A 45 mm chromed rod slides through the end cap of a robot's spring balancer, and this piece keeps it straight. Datum is the inner face of the cap's web, which is 16 mm thick, with a 64 mm bore and six M8 threads on an 82 mm circle. The guide is fitted from inside.

It holds two bought PTFE-lined bushes, 45 x 50 x 30 mm, and a press-in wiper, 45 x 55 x 7 mm, which must face outward. The innermost spring surrounds it with a 104 mm bore; inward, 200 mm is free. The springs push with up to 27.5 kN, and their force may stand 2 mm off the rod's line. The bushes run dry. We need 200 a year, and worn bushes must be replaceable.

An off-line force of 27.5 kN x 2 mm makes a tilting moment of 55 N m. The further apart the bushes stand, the less each carries, so I let the guide reach inward, inside the spring. At 104 mm overall, the bushes' middles are 67 mm apart. Each takes 820 N, or 0.6 MPa on 45 x 30 mm, which is light for a dry liner.

The body is turned from C45 bar and blackened. It is 64 mm across, which leaves 7 mm of wall round the 50 mm bush seats. Between them the bore opens to 47 mm and clears the rod. The wiper sits in a 55 mm seat at the outer end, flush with the cap.

A flange 98 mm across and 10 mm thick bears on the cap's web and clears the spring by 3 mm all round. Six 9 mm holes take its screws, so with the cap off the guide comes out whole when the bushes wear. Even at their longest in the balancer the springs push the cap with 11.5 kN, so it must come off in a press that lets them out by 160 mm, to their free length. Before that, with the balancer off the robot, the spring seat resting on the shell's rear wall and the cap still screwed down, the screw that ties the seat to the rod must come out through the rear opening. Left in, it lets the cap out by only 2 mm, up to the rod's eye, and then it alone holds the springs. Undoing the cap's screws without a press would throw it off.

The model, in build123d:

```python
"""Rod guide. z runs outward along the rod, and the inner face of the cap's web is at z = 18."""

import math
from collections import namedtuple
from build123d import *

PILOT_PLAY = 0.06  # on the diameter, off the spigot
CLEAR = {3: 3.4, 5: 5.5, 6: 6.6, 8: 9, 10: 11, 12: 13.5, 16: 17.5, 20: 22}
SHELL_FRONT = 272
FRONT_CAP_T = 34
ROD_D = 45
GUIDE_D, GUIDE_LENGTH, GUIDE_FLANGE, GUIDE_RING = 64, 104, (98, 10), (6, 8, 82)
BUSH_D, BUSH_L, WIPER_D, WIPER_W = 50, 30, 55, 7
SPRING_TO = SHELL_FRONT + 18
WAYS = {"+X": (1, 0, 0), "-X": (-1, 0, 0), "+Y": (0, 1, 0), "-Y": (0, -1, 0), "+Z": (0, 0, 1), "-Z": (0, 0, -1)}
Flat = namedtuple("Flat", "name way at size above", defaults=(16,))  # a milled face, size along and across
Seat = namedtuple("Seat", "name way spots d depth lead above", defaults=(0, 0, 12))  # a round recess or spot face
Holes = namedtuple("Holes", "name way spots d depth kind through pitch point", defaults=("drill", True, None, 140))  # kind: drill, tap or ream; point: the drill's angle
Slots = namedtuple("Slots", "name way spots d depth travel")  # drawn out along x
Turned = namedtuple("Turned", "outside inside edge", defaults=((), 0.8))  # steps of (diameter, from, to) along z, and their chamfer


def facing(way, at=(0, 0, 0)):
    """The plane at a point whose normal is that way: an axis by its name, or a vector."""
    return Plane(at, (0, 1, 0) if "X" in way else (1, 0, 0), WAYS[way]) if way in WAYS else Plane(at, z_dir=way)


def ring(way, at, pattern, start=0.5):
    """The spots of a screw ring."""
    count, _, circle = pattern
    return [tuple((facing(way, at).location * place).position) for place in PolarLocations(circle / 2, count, 360 / count * start).local_locations]


def cutter_outline(feature):
    """Half the section of the room that a seat or hole takes, as (radius, height)."""
    r, depth = feature.d / 2, feature.depth
    if isinstance(feature, Seat):
        mouth = [(r + feature.lead, feature.above), (r + feature.lead, 0), (r, -feature.lead)] if feature.lead else [(r, feature.above)]
        return [(0, feature.above), *mouth, (r, -depth), (0, -depth)]
    if feature.through:
        return [(0, 3), (r, 3), (r, -depth - 1), (0, -depth - 1)]
    cone = math.tan(math.radians(90 - feature.point / 2))
    if feature.kind != "tap":
        return [(0, 3), (r, 3), (r, -depth), (0, -depth - r * cone)]
    core, floor = r - feature.pitch / 2, depth + 3 * feature.pitch
    return [(0, 3), (r, 3), (r, -depth), (core, -depth), (core, -floor), (0, -floor - core * cone)]


def revolved(points, plane=Plane.XY):
    """A solid of revolution about the plane's normal; a point is (radius, height) or (radius, height, fillet)."""
    with BuildPart(mode=Mode.PRIVATE) as solid:
        revolve(Plane.XZ * rounded_outline(points), Axis.Z)
    return plane.location * solid.part


def rounded_outline(points, radius=0):
    """A polygon with its corners rounded, each by its own third number or by the radius."""
    with BuildSketch(mode=Mode.PRIVATE) as sketch:
        Polygon(*[p[:2] for p in points], align=None)
        for point in points:
            if size := point[2] if len(point) > 2 else radius:
                fillet(sketch.vertices().sort_by_distance((*point[:2], 0))[0], size)
    return sketch.face()


def oblong(length, width, corner, at=(0, 0)):
    return rounded_outline([(at[0] + i * length / 2, at[1] + j * width / 2) for i, j in ((-1, -1), (1, -1), (1, 1), (-1, 1))], corner)


def slab(face, start, end, draft=0, edge=0, plane=Plane.XY):
    """An outline drawn out from one height to another, with draft, and its far edge rounded."""
    with BuildPart(mode=Mode.PRIVATE) as solid:
        extrude(Face(face.outer_wire()), abs(end - start), taper=draft)
        rises = solid.part.center().Z > 0
        if edge:
            fillet(solid.faces().sort_by(Axis.Z)[-1 if rises else 0].edges(), edge)
        if rises != (end > start):
            mirror(about=Plane.XY, mode=Mode.REPLACE)
    return plane.location * Pos(0, 0, start) * solid.part


def machine(features):
    """Cuts faces, seats and holes in the part that is being built."""
    for feature in features:
        if isinstance(feature, Flat):
            add(slab(oblong(*feature.size, 10), 0, feature.above, plane=facing(feature.way, feature.at)), clean=False, mode=Mode.SUBTRACT)
        elif isinstance(feature, Slots):
            with BuildSketch(*[facing(feature.way, spot) for spot in feature.spots], mode=Mode.PRIVATE) as slots:
                SlotCenterToCenter(feature.travel, feature.d)
            extrude(slots.sketch, -feature.depth, mode=Mode.SUBTRACT)
        else:
            cutter = revolved(cutter_outline(feature))
            with Locations(*[facing(feature.way, spot) for spot in feature.spots]):
                add(cutter, clean=False, mode=Mode.SUBTRACT)


def stepped(steps, edge, inside=False):
    """The (radius, z) outline of turned steps, with each edge chamfered; a step may give its own upper and lower chamfer, or a cone as (radial, along)."""
    sense, points = -1 if inside else 1, []
    for k, (d, low, high, *own) in enumerate(steps):
        proud = [not 0 <= n < len(steps) or sense * (d - steps[n][0]) > 2 * edge for n in (k - 1, k + 1)]
        top, foot = (size if isinstance(size, tuple) else (size, size) for size in (*own, edge, edge)[:2])
        points += [(d / 2 - sense * foot[0], low), (d / 2, low + foot[1])] if proud[0] else [(d / 2, low)]
        points += [(d / 2, high - top[1]), (d / 2 - sense * top[0], high)] if proud[1] else [(d / 2, high)]
    return points


def section(turned):
    """The half section of a turned piece, to be revolved about z."""
    outer = stepped(turned.outside, turned.edge)
    inner = stepped(turned.inside, turned.edge, True) or [(0, outer[0][1]), (0, outer[-1][1])]
    return Plane.XZ * rounded_outline(outer + inner[::-1])


CAP_FLOOR, GUIDE_REAR = SPRING_TO - SHELL_FRONT, FRONT_CAP_T - GUIDE_LENGTH
GUIDE_LEVELS, GUIDE_BACK = [GUIDE_REAR, GUIDE_REAR + BUSH_L, FRONT_CAP_T - WIPER_W - BUSH_L, FRONT_CAP_T - WIPER_W, FRONT_CAP_T], CAP_FLOOR - GUIDE_FLANGE[1]
ROD_GUIDE = Turned([(GUIDE_D, GUIDE_REAR, GUIDE_BACK), (GUIDE_FLANGE[0], GUIDE_BACK, CAP_FLOOR), (GUIDE_D - PILOT_PLAY, CAP_FLOOR, FRONT_CAP_T)],
                   list(zip((BUSH_D, ROD_D + 2, BUSH_D, WIPER_D), GUIDE_LEVELS, GUIDE_LEVELS[1:])), 0.5)
ROD_GUIDE_CUTS = [Holes("guide screws", "+Z", ring("+Z", (0, 0, CAP_FLOOR), GUIDE_RING), CLEAR[8], GUIDE_FLANGE[1])]
steps = ROD_GUIDE
cuts = ROD_GUIDE_CUTS

with BuildPart() as piece:
    revolve(section(steps), Axis.Z)
    machine(cuts)

result = piece.part
```
